A drone's slide-in battery needs a case for twelve cells, 21.5 mm across and 70.2 mm long, lying crosswise in two layers of six. From the centre of the lid's underside, the cell axes are 12.15 and 35.65 mm down at 21.8 mm pitch; copper links and paper add 0.6 mm at each cell end, 1 mm sensing wires run up over the paper, one of them level between the layers for part of its way, and none crosses it 32.7 mm fore or aft of the middle. Two 4.2 mm leads start at the right-hand cell ends, run inward 68.3 mm toward the tail, 16.65 and 35.65 mm down, and rise 5.5 mm to each side of the middle. Cells and lid are wired together first and go into the case from above. The lid closes on the case with M3 screws at 69.5 mm fore and aft and 21 mm to each side, and presses the cells down through foam. The battery slides out tailward between hoops that leave 40 mm to each side and 50.9 mm of depth, it is pulled by hand, and a 1 m/s landing presses the cells down with about 110 N; 100 a year.

Cells that shift would tear at their welded links, so the case has to locate each one. Three saddles cross the floor, bored 21.7 mm for the 21.5 mm cells, and hold the lower layer 1 mm clear of the floor; the lid and foam clamp the rest onto them. The 110 N of a landing spreads over eighteen saddle seats, about 6 N each.

Ribs on the long walls stop 0.15 mm short of the paper, so the block can't slide endways. The sensing wires keep clear of them, since a wire that crossed one would catch on its upper half as the cells go in; a soldered joint would catch in the same way, so the break at mid-height serves nothing and the ribs could as well run through.

The outside is 156 x 78 x 49.4 mm with 2 mm walls, which leaves 1 mm a side and 1.5 mm below inside the hoops. The length comes from the leads, which rise beyond the last cell, and from the tail bosses beyond them. The lid's screws go into brass inserts in bosses that slope into the end walls.

The tail wall and both tail bosses stand 6 mm further out than those in front, to let the wired cells in. The leads reach 70.4 mm aft. With its screw at the brief's 69.5 mm the right-hand boss would begin at 65.5 mm, and the leads would land on top of it; a slimmer boss wouldn't help, since the insert itself would be in their way. Now it begins at 71.5 mm, and the leads pass with 1.1 mm to spare. The lid's designer is asked to move the lid's tail end, with its corner lugs and two screws, 6 mm tailward as well, which puts those screws 75.5 mm aft; the case fits only a lid with that change.

Five shallow grooves on each side at the tail give fingers a grip. Sintered PA12 makes all this without a mould and insulates the cells.

The model, in CadQuery:

```python
"""Pack case. The origin is 36 mm above the lid's underside, over the middle of the cells; x points to the tail, z up."""

import math
import cadquery as cq

CORNERS = [(-1, 1), (-1, -1), (1, -1), (1, 1)]  # front right, front left, rear left, rear right
SIDES = (1, -1)
INSERT_D = 4
PACK_X = 75
PACK_Y = 39
PACK_R = 6
PACK_WALL = 2
LID_Z = -36
TAIL_ROOM = 6  # the tail wall and its bosses stand this much further out, so that the battery leads pass the right-hand boss
LID_SCREWS = [(cx, side * 21) for cx in (-69.5, 69.5 + TAIL_ROOM) for side in SIDES]
CELL_D, CELL_L, CELL_BAY, CELL_PITCH, LAYER_PITCH = 21.5, 70.2, 21.7, 21.8, 23.5  # 21700 cells
LINK_T = 0.3
SADDLE_Y = 30
PAPER_T = 0.3
CELL_XS = [(k - 2.5) * CELL_PITCH for k in range(6)]
CELL_ZS = [LID_Z - 1.4 - CELL_D / 2 - k * LAYER_PITCH for k in range(2)]
CELL_MIDDLE = sum(CELL_ZS) / 2
PACK_BOTTOM = CELL_ZS[1] - CELL_D / 2 - 1 - PACK_WALL


def rounded(width, height, radius, start, end):
    """A block with rounded upright edges, between two heights."""
    return (
        cq.Workplane("XY", origin=(TAIL_ROOM / 2, 0, start))
        .rect(width, height)
        .extrude(end - start)
        .edges("|Z")
        .fillet(radius)
    )


floor, x, y = PACK_BOTTOM + PACK_WALL, PACK_X - PACK_WALL, PACK_Y - PACK_WALL
case = (
    rounded(2 * PACK_X + TAIL_ROOM, 2 * PACK_Y, PACK_R, PACK_BOTTOM, LID_Z)
    .faces("<Z")
    .edges()
    .chamfer(1.8)
    .cut(rounded(2 * x + TAIL_ROOM, 2 * y, PACK_R - PACK_WALL, floor, LID_Z))
)

# three saddles for the lower cells, and ribs that keep the block from sliding across
saddles = (
    cq.Workplane("XY", origin=(TAIL_ROOM / 2, 0, floor))
    .pushPoints([(0, middle) for middle in (-SADDLE_Y, 0, SADDLE_Y)])
    .box(2 * x + TAIL_ROOM, 3, 7, centered=(True, True, False))
)
cells = (
    cq.Workplane("XZ")
    .pushPoints([(cx, CELL_ZS[1] + (CELL_BAY - CELL_D) / 2) for cx in CELL_XS])
    .circle(CELL_BAY / 2)
    .extrude(CELL_L / 2, both=True)
)
case = case.union(saddles).cut(cells)

rib_y = CELL_L / 2 + LINK_T + PAPER_T + 0.15
for low, high in ((floor, CELL_MIDDLE - 6), (CELL_MIDDLE + 6, LID_Z - 3)):  # the gap at mid-height isn't needed: no wire or joint crosses a rib
    ribs = (
        cq.Workplane("XY", origin=(0, 0, low))
        .pushPoints([(a * CELL_XS[4], b * (rib_y + y) / 2) for a, b in CORNERS])
        .box(2, y - rib_y, high - low, centered=(True, True, False))
    )
    case = case.union(ribs)

for cx, cy in LID_SCREWS:
    wall = x + TAIL_ROOM if cx > 0 else x
    boss = [(abs(cx) - 4, LID_Z), (abs(cx) - 4, LID_Z - 8), (wall, LID_Z - 15), (wall, LID_Z)]
    case = case.union(
        cq.Workplane("XZ", origin=(0, cy, 0))
        .polyline([(math.copysign(px, cx), pz) for px, pz in boss])
        .close()
        .extrude(4, both=True)
    )
case = case.cut(
    cq.Workplane("XY", origin=(0, 0, LID_Z)).pushPoints(LID_SCREWS).circle(INSERT_D / 2).extrude(-7)
)

# finger grooves at the tail
for side in SIDES:
    case = case.cut(
        cq.Workplane("XZ", origin=(0, side * PACK_Y, 0))
        .pushPoints([(46 + 5 * k, CELL_MIDDLE) for k in range(5)])
        .slot2D(28, 2.4, 90)
        .extrude(side * 0.7)
    )

result = case
```
